This housing carries a gamma radiography projector on a pipe, and hinges on a shoe below the outlet end.

Datum: the projector's axis and mid-length; x runs away from the outlet, z toward the carrying handle.

- Projector: 127 mm diameter, 290 mm long, 21 kg, slid in from the rear. Its rims have three 6 mm holes each, at x = ±139, 120° apart from the top. A lock on its +y side at x = 128, z = 10 needs a 30 mm opening.
- Hinge: 19.0 mm pins at x = -144, z = -91. The shoe's barrel fills y = ±34.3; side plates stand at ±75.5.
- Shoe's seat, on which the front end closes: flat at x = -171 from z = 28 to 128, leaning to the rear by 45° above and 15° below, with 1° of draft both ways from the middle.
- Closing bolt: in a 14 mm tube along z = 150, from x = -156 to 123, with a 17 mm head.
- Four wheels, 50 × 28 mm, at x = ±92.5, y = ±29, z = -91, on 8 mm bolts in 12 mm sleeves.
- Tag: 76 × 22 × 1 mm, flush in the rear end at z = 86, on two 2.9 mm screws at y = ±31.
- One gloved hand carries the 30 kg unit.
- Outdoor use, knocks, low tooling cost.
- 100 a year.

Low tooling cost at 100 a year, with walls this thick, leads to reaction-moulded polyurethane foam. The outside has 1° of draft and the bore 0.5°, but the hinge barrels and the bore's three lands are straight and rely on release agent to draw.

Two collars hold the projector's ends, and the middle is open round a 33 mm wide handle. Its underside is 63 mm above the projector, room for a glove, with five finger grooves.

The bore tapers, so it cannot locate the projector by itself. Three flat lands, 63.7 mm from the axis, leave 0.2 mm round the 63.5 mm radius. They lie in line with the screw holes. A 20 mm lead-in guides the projector at the rear.

The hinge barrels are 38 mm across and start at y = 34.7, 0.4 mm clear of the shoe's. At 150 mm wide, the jacket has 0.5 mm on each side to the side plates. The wheel wells are 53 mm across, 1.5 mm clear of the tyres, and open below so that the mould can draw.

The model, in CadQuery:

```python
"""Jacket."""

from math import asin, atan2, cos, radians, sin, sqrt, tan
import cadquery as cq

INCH = 25.4
UNC_1_4 = (INCH / 4, INCH / 20, 5.1)
UNC_5_8 = (INCH * 5 / 8, INCH / 11, 13.5)
MAIN_BOLT = (INCH * 3 / 4, INCH * 2, UNC_5_8, 22, INCH, 8, INCH * 3 / 8)
AXLE_BOLT = (INCH * 5 / 16, INCH * 9 / 4, UNC_1_4, 11, 11, 5.5, INCH * 5 / 32)
PLATE_H = 38
PLATE_T = 9.5
DRAFT = 1
JACKET_R, CROWN_R, CROWN_Z = 75, 17, 150
BORE_D, BORE_DRAFT, LAND_R, LEAD_IN = 127.8, 0.5, 63.7, (20, 1.5)
JACKET_END, KNEE_Z, BROW_Z, FOOT_Z, RAKE = 171, 28, 128, -100, 15
FOOT_ROOT, FOOT_TOE, RAIL_TOP, RAIL_BOTTOM, CRADLE_R = 50, 66, -22, -38, 72
WINDOW, LIP_R, SCOOP_X, SCOOP_R = 80, 71, 119, 122
HANDLE_W, HANDLE_Z, HANDLE_R, FINGERS, FINGER_PITCH, FINGER_R, FINGER_Z = 33, 127, 16, 5, 24, 14.5, 117
TOE_R, ROOT_R, END_ROUND, WINDOW_CORNER, WINDOW_ROUND = 18, 5, 4, 8, 6
PANEL_AT, PANEL_SIZE, PANEL_DEPTH = (106, -64), (72, 30), 1
HINGE_AT, BARREL_R, HINGE_BORE = (-144, -91), PLATE_H / 2, 19.3
AXLE_X, AXLE_Z, AXLE_HEAD_HOLE = 92.5, -91, 12
WHEEL_D = 50
WHEEL_ROUND = 5
WHEEL_Y = 29
AXLE_END, AXLE_HOLE, AXLE_SLEEVE_D, WELL_GAP, WELL_W = 11.5, 8, 12, 1.5, 32
AXLE_SEAT = AXLE_END + AXLE_BOLT[1]
WELL_D, AXLE_SLEEVE_Y = WHEEL_D + 2 * WELL_GAP, WHEEL_Y - WELL_W / 2
LONG_SEAT, LONG_COUNTERBORE = 123, 24
TUBE_HOLE = 14.2
TAG_L, TAG_W, TAG_T, TAG_Z, TAG_HOLE_Y = 76, 22, 1, 86, 31
LOCK_AT, LOCK_D = (128, 10), 30
RIM_SCREW_X = 139
RIM_SCREW_ANGLES = (0, 120, 240)
TAG_SCREW = (2.9, 9.5, 2.3)
RIM_SCREW = (5.5, 16, 4.3)
PROJECTOR_D = 127
SHELL_T = 3
SHOE_Y = 75.5
SHOULDER_END = SHOE_Y + PLATE_T - MAIN_BOLT[1]
HINGE_END = SHOULDER_END + 0.1  # the hinge bolts seat on their shoulders and leave the jacket free
BARREL_Y = HINGE_END + 0.4
RIM_RAYS = [
    cq.Location(cq.Vector(x, 0, 0), cq.Vector(1, 0, 0), a + 180)
    for x in (-RIM_SCREW_X, RIM_SCREW_X)
    for a in RIM_SCREW_ANGLES
]
RIM_SCREWS = [
    ray * cq.Location(cq.Vector(0, 0, -sqrt((PROJECTOR_D / 2 - SHELL_T) ** 2 - RIM_SCREW[0] ** 2)))
    for ray in RIM_RAYS
]
TAG_SCREWS = [
    cq.Location(cq.Vector(JACKET_END, y, TAG_Z), cq.Vector(0, 1, 0), 90) for y in (-TAG_HOLE_Y, TAG_HOLE_Y)
]
AXLES = [(-AXLE_X, AXLE_Z), (AXLE_X, AXLE_Z)]


def drilled(d, depth):
    """A blind hole down from z = 0, with its drill point."""
    return (
        cq.Workplane("XZ")
        .polyline([(0, 0), (0, -depth - d / 2 / tan(radians(59))), (d / 2, -depth), (d / 2, 0)])
        .close()
        .revolve(360, (0, 0, 0), (0, 1, 0))
    )


def jacket_section(length):
    """Round the projector, tapering to the handle's crown, square below."""
    slope = asin((JACKET_R - CROWN_R) / CROWN_Z)
    mid_y, mid_z = JACKET_R * cos(slope / 2), JACKET_R * sin(slope / 2)
    cheek_y, cheek_z = JACKET_R * cos(slope), JACKET_R * sin(slope)
    crown_y, crown_z = CROWN_R * cos(slope), CROWN_Z + CROWN_R * sin(slope)
    return (
        cq.Workplane("YZ", origin=(-length / 2, 0, 0))
        .moveTo(JACKET_R, -CROWN_Z)
        .lineTo(JACKET_R, 0)
        .threePointArc((mid_y, mid_z), (cheek_y, cheek_z))
        .lineTo(crown_y, crown_z)
        .threePointArc((0, CROWN_Z + CROWN_R), (-crown_y, crown_z))
        .lineTo(-cheek_y, cheek_z)
        .threePointArc((-mid_y, mid_z), (-JACKET_R, 0))
        .lineTo(-JACKET_R, -CROWN_Z)
        .close()
        .extrude(length)
    )


def jacket_end(way, relief=0):
    """An end of the jacket from the side, from the foot to above the handle."""
    heel = JACKET_END - (KNEE_Z - FOOT_Z) * tan(radians(RAKE))
    return [(way * x, z) for x, z in [(heel + relief, FOOT_Z), (JACKET_END, KNEE_Z), (JACKET_END, BROW_Z), (JACKET_END - 50, BROW_Z + 50)]]


def jacket_side():
    """The jacket from the side, drafted both ways from the middle."""
    gap = [(-FOOT_TOE, FOOT_Z), (-FOOT_ROOT, RAIL_BOTTOM), (FOOT_ROOT, RAIL_BOTTOM), (FOOT_TOE, FOOT_Z)]
    points = [*gap, *jacket_end(1), *jacket_end(-1)[::-1]]
    side = (
        cq.Sketch()
        .polygon(points + points[:1])
        .vertices(cq.selectors.BoxSelector((-FOOT_TOE - 1, FOOT_Z - 1, -1), (JACKET_END, FOOT_Z + 1, 1)))
        .fillet(TOE_R)
        .reset()
        .vertices(cq.selectors.BoxSelector((-FOOT_ROOT - 1, RAIL_BOTTOM - 1, -1), (FOOT_ROOT + 1, RAIL_BOTTOM + 1, 1)))
        .fillet(ROOT_R)
        .reset()
        .vertices(">X")
        .fillet(WINDOW_ROUND)
        .reset()
    )
    return cq.Workplane("XZ").placeSketch(side).extrude(JACKET_R + 10, taper=DRAFT).mirror("XZ", union=True)


def window():
    """The room between the collars, above the rails and round the carrying handle."""
    dx, dr = SCOOP_X - WINDOW, SCOOP_R - LIP_R
    scoop = (dx**2 + dr**2) / (2 * dx)
    turn = atan2(dr, scoop - dx)
    mid_x, mid_r = SCOOP_X - scoop + scoop * cos(turn / 2), SCOOP_R - scoop * sin(turn / 2)
    outline = (
        cq.Workplane("XY")
        .moveTo(-WINDOW, 0)
        .lineTo(WINDOW, 0)
        .lineTo(WINDOW, LIP_R)
        .threePointArc((mid_x, mid_r), (SCOOP_X, SCOOP_R))
        .lineTo(SCOOP_X, 200)
        .lineTo(-SCOOP_X, 200)
        .lineTo(-SCOOP_X, SCOOP_R)
        .threePointArc((-mid_x, mid_r), (-WINDOW, LIP_R))
        .close()
    )
    half = (
        cq.Sketch()
        .face(outline.val())
        .vertices(cq.selectors.BoxSelector((-WINDOW - 1, LIP_R - 1, -1), (WINDOW + 1, LIP_R + 1, 1)))
        .fillet(WINDOW_ROUND)
        .reset()
    )
    floor = cq.Workplane("XY").placeSketch(half).extrude(RAIL_TOP).mirror("XZ", union=True)
    room = cq.Workplane("XY").placeSketch(half).revolve(180, (0, 0, 0), (1, 0, 0)).union(floor)
    room = room.edges("<Z").fillet(WINDOW_CORNER)
    room = room.cut(cq.Workplane("XY", origin=(0, 0, 180)).box(500, 500, 50, centered=(True, True, False)))
    handle = (
        cq.Workplane("XY", origin=(0, 0, HANDLE_Z))
        .box(2 * JACKET_END, HANDLE_W, 100, centered=(True, True, False))
        .edges("|X")
        .fillet(HANDLE_R)
    )
    return (
        room.cut(handle)
        .edges()
        .filter(
            lambda e: abs(e.Center().x) > SCOOP_X - 1
            and abs(e.Center().y) < HANDLE_W
            and HANDLE_Z - 1 < e.Center().z < 179
        )
        .fillet(HANDLE_R)
    )


def wheel_wells():
    """Open below and toward the middle."""
    plane = cq.Workplane("XZ", origin=(0, WHEEL_Y + WELL_W / 2, 0))
    wells = (
        plane.pushPoints(AXLES)
        .circle(WELL_D / 2)
        .extrude(WELL_W)
        .edges("%CIRCLE")
        .fillet(WHEEL_ROUND + WELL_GAP)
    )
    below = (
        cq.Workplane("XZ", origin=(0, WHEEL_Y + WELL_W / 2, 0))
        .pushPoints([(x, z - WELL_D / 2) for x, z in AXLES])
        .rect(WELL_D, WELL_D)
        .extrude(WELL_W)
    )
    between = (
        cq.Workplane("XZ", origin=(0, WHEEL_Y + WELL_W / 2, 0))
        .center(0, AXLE_Z - WELL_D / 4)
        .rect(2 * AXLE_X, WELL_D)
        .extrude(WELL_W)
    )
    return wells.union(below).union(between).mirror("XZ", union=True)


def bore():
    """Drafted through both collars."""
    mouth = BORE_D / 2 + (JACKET_END - WINDOW) * tan(radians(BORE_DRAFT))
    half = [(WINDOW, BORE_D / 2), (JACKET_END, mouth), (JACKET_END, 0)]
    room = (
        cq.Workplane("XY")
        .polyline([(-x, r) for x, r in half[::-1]] + half)
        .close()
        .revolve(360, (0, 0, 0), (1, 0, 0))
    )
    lands = (
        cq.Workplane("YZ", origin=(-JACKET_END, 0, 0))
        .polyline([(0, -2 * LAND_R), (sqrt(3) * LAND_R, LAND_R), (-sqrt(3) * LAND_R, LAND_R)])
        .close()
        .extrude(2 * JACKET_END)
    )
    start = JACKET_END - LEAD_IN[0]
    lead_in = (
        cq.Workplane("XY")
        .polyline([(start, 0), (start, LAND_R - 0.1), (JACKET_END, LAND_R + LEAD_IN[1]), (JACKET_END, 0)])
        .close()
        .revolve(360, (0, 0, 0), (1, 0, 0))
    )
    return room.intersect(lands).union(lead_in)


def jacket_moulding():
    # Reaction-moulded round its axle sleeves
    jacket = jacket_section(2 * (JACKET_END + 10)).intersect(jacket_side())
    # the round runs on from the feet, up the rear end to the crown
    jacket = jacket.edges("|X").edges(">Y or <Y").edges("<Z").fillet(END_ROUND)

    # the round runs on from the rails, all round the window
    jacket = (
        jacket.cut(window())
        .edges("|X")
        .edges(cq.selectors.BoxSelector((-1, -JACKET_R - 1, RAIL_TOP - 1), (1, JACKET_R + 1, RAIL_TOP + 1)))
        .fillet(WINDOW_ROUND)
    )

    # cradle between the rails
    cradle_z = RAIL_TOP - 5
    cradle_y = sqrt(CRADLE_R**2 - cradle_z**2)
    jacket = jacket.union(
        cq.Workplane("YZ", origin=(-FOOT_TOE, 0, 0))
        .moveTo(-cradle_y, cradle_z)
        .threePointArc((0, -CRADLE_R), (cradle_y, cradle_z))
        .close()
        .extrude(2 * FOOT_TOE)
    )

    # finger grooves
    for i in range(FINGERS):
        x = (i - (FINGERS - 1) / 2) * FINGER_PITCH
        jacket = jacket.cut(
            cq.Workplane("XZ", origin=(x, 0, CROWN_Z - 0.5))
            .moveTo(0, FINGER_Z - CROWN_Z + 0.5)
            .circle(FINGER_R)
            .revolve(360, (0, 0, 0), (1, 0, 0))
        )

    # hinge barrels
    hinge_x, hinge_z = HINGE_AT
    hinge = cq.Workplane("XZ", origin=(hinge_x, JACKET_R, hinge_z))
    jacket = jacket.union(hinge.circle(BARREL_R).extrude(2 * JACKET_R))
    jacket = jacket.cut(
        cq.Workplane("XZ", origin=(hinge_x, BARREL_Y, hinge_z)).circle(BARREL_R + 1).extrude(2 * BARREL_Y)
    )
    jacket = jacket.cut(
        cq.Workplane("XY", origin=(hinge_x, 0, hinge_z - BARREL_R)).box(
            2 * BARREL_R + 2, 2 * BARREL_Y, BARREL_R, centered=(True, True, False)
        )
    )
    jacket = jacket.cut(
        cq.Workplane("XZ", origin=(hinge_x, JACKET_R, hinge_z)).circle(HINGE_BORE / 2).extrude(2 * JACKET_R)
    )

    jacket = jacket.cut(bore()).cut(wheel_wells())

    for d, start, end in (
        (AXLE_SLEEVE_D, -AXLE_SLEEVE_Y, AXLE_SLEEVE_Y),
        (AXLE_HOLE, -JACKET_R, JACKET_R),
        (AXLE_HEAD_HOLE, AXLE_SEAT, AXLE_SEAT + JACKET_R),
        (AXLE_HEAD_HOLE, -AXLE_SEAT - JACKET_R, -AXLE_SEAT),
    ):
        jacket = jacket.cut(
            cq.Workplane("XZ", origin=(0, end, 0)).pushPoints(AXLES).circle(d / 2).extrude(end - start)
        )

    long_bolt = (LONG_SEAT, 0, CROWN_Z)
    jacket = jacket.cut(cq.Workplane("YZ", origin=long_bolt).circle(LONG_COUNTERBORE / 2).extrude(JACKET_END))
    jacket = jacket.cut(cq.Workplane("YZ", origin=long_bolt).circle(TUBE_HOLE / 2).extrude(-2 * JACKET_END))

    # way to the plunger lock
    jacket = jacket.cut(
        cq.Workplane("XZ", origin=(LOCK_AT[0], 0, LOCK_AT[1])).circle(LOCK_D / 2).extrude(-JACKET_R)
    )

    jacket = jacket.cut(
        cq.Workplane("YZ", origin=(JACKET_END, 0, TAG_Z))
        .rect(TAG_L + 2, TAG_W + 2)
        .extrude(-TAG_T)
        .edges("|X")
        .fillet(3)
    )

    # sunk panel on the rear foot
    return jacket.cut(
        cq.Workplane("XZ", origin=(PANEL_AT[0], -JACKET_R, PANEL_AT[1])).rect(*PANEL_SIZE).extrude(-PANEL_DEPTH)
    )


jacket = jacket_moulding()
for places, (_, length, pilot) in ((TAG_SCREWS, TAG_SCREW), (RIM_SCREWS, RIM_SCREW)):
    for place in places:
        jacket = jacket.cut(cq.Workplane(obj=drilled(pilot, length + 1).val().moved(place)))

result = jacket
```
